Two of these hold a thin plastic dome on a quadcopter's hub, one at each side. Heights are from the top of the hub plate, radii from the hub's axis.

The plate has two 3.2 mm holes on the bracket's centre line, at 47 and 57 mm radius, and ends at 63 mm. The dome's wall is 1 mm thick. Its inner face stands at 92.4 mm radius at plate level and leans inward by 5°; from 9.3 mm height it leans in much more steeply. One M3 screw comes through it, square to the wall, 5.1 mm above the plate. Crews take the dome off often, so that thread must last.

A circuit board lies 12 mm above the plate. The dome weighs 50 g, and a hard landing puts about 3 N on each bracket. Outdoor use, 1,000 a year.

A thread that is used often, at the end of a 29 mm overhang, suggests a stiff moulding with a metal insert. I use PA6-GF30; the piece is small, so its mould is small too.

The bracket is an L, 11 mm wide. Its foot is 2.5 mm thick and takes both plate screws. At the plate's rim, 3 N × 29 mm on 11.5 mm³ gives 8 MPa.

The post is 9 mm high and about 4.5 mm thick at the screw. Its outer face is part of a cone with the dome's own 5° lean, so the thin wall lies flat against it and is not bent by the screw. The post ends 0.3 mm below the height where the wall turns in; at 9.5 mm it would reach 0.2 mm past it, and its top edge would press into the wall by almost 0.1 mm. About 2 mm of plastic is left above the insert.

A 4 mm hole, drilled square to that face, takes a brass M3 insert 4 mm long. It is drilled because it lies across the mould's opening direction. The sides and the post's back have 1° of draft.

The model, in CadQuery:

```python
"""Dome bracket."""

from math import cos, radians, sin, tan
import cadquery as cq

THIN = 2
M3_CLEAR = 3.2
ARM_TOP = 270
HUB_TOP = ARM_TOP + THIN
DOME_R = 93.5
DOME_WALL = 1
SKIRT_DRAFT = 5
DOME_Z = ARM_TOP + 0.6  # the trimmed rim clears the arms
DOME_SCREW_Z = 6.5
DOME_SCREW_R = DOME_R - DOME_SCREW_Z * tan(radians(SKIRT_DRAFT))
BRACKET_Z = HUB_TOP - DOME_Z  # over the dome's rim
BRACKET_FROM, BRACKET_BOLTS, BRACKET_WIDTH, BRACKET_T = 42, (47, 57), 11, 2.5
BRACKET_POST, BRACKET_HEIGHT, MOULD_DRAFT = 4.4, 9, 1  # the post ends below the bend in the dome's wall
INSERT_D = 4
Y = cq.Vector(0, 1, 0)


def dome_screw_plane(side=1):
    """Square to the skirt, on its outside."""
    return cq.Plane((side * DOME_SCREW_R, 0, DOME_SCREW_Z), Y, (side * cos(radians(SKIRT_DRAFT)), 0, sin(radians(SKIRT_DRAFT))))


def bracket_blank():
    """From the hub's axis, the underside at z = 0."""
    lean, draft = tan(radians(SKIRT_DRAFT)), tan(radians(MOULD_DRAFT))
    reach = DOME_R - BRACKET_Z * lean - DOME_WALL / cos(radians(SKIRT_DRAFT))
    back = reach - DOME_SCREW_Z * lean - BRACKET_POST
    profile = (
        cq.Workplane("XZ")
        .polyline([(BRACKET_FROM, 0), (DOME_R, 0), (DOME_R, BRACKET_HEIGHT), (back + (BRACKET_HEIGHT - BRACKET_T) * draft, BRACKET_HEIGHT),
                   (back, BRACKET_T), (BRACKET_FROM + BRACKET_T * draft, BRACKET_T)])
        .close()
        .extrude(BRACKET_WIDTH / 2, both=True)
    )
    half, top = BRACKET_WIDTH / 2, BRACKET_WIDTH / 2 - BRACKET_HEIGHT * draft
    sides = (  # draft of the sides
        cq.Workplane("YZ")
        .polyline([(-half, 0), (half, 0), (top, BRACKET_HEIGHT), (-top, BRACKET_HEIGHT)])
        .close()
        .extrude(DOME_R)
    )
    skirt = (  # lies against the skirt
        cq.Workplane("XZ")
        .polyline([(0, 0), (-reach, 0), (-reach + BRACKET_HEIGHT * lean, BRACKET_HEIGHT), (0, BRACKET_HEIGHT)])
        .close()
        .revolve(360, (0, 0), (0, 1))
    )
    return (
        profile.intersect(sides)
        .intersect(skirt)
        .faces("<Z")
        .workplane(origin=(0, 0, 0))
        .pushPoints([(x, 0) for x in BRACKET_BOLTS])
        .hole(M3_CLEAR)
    )


insert_hole = (
    cq.Workplane(dome_screw_plane())
    .circle(INSERT_D / 2)
    .extrude(-(BRACKET_POST + 1.5 * DOME_WALL))
    .translate((0, 0, -BRACKET_Z))
)
bracket = bracket_blank().cut(insert_hole)

result = bracket
```
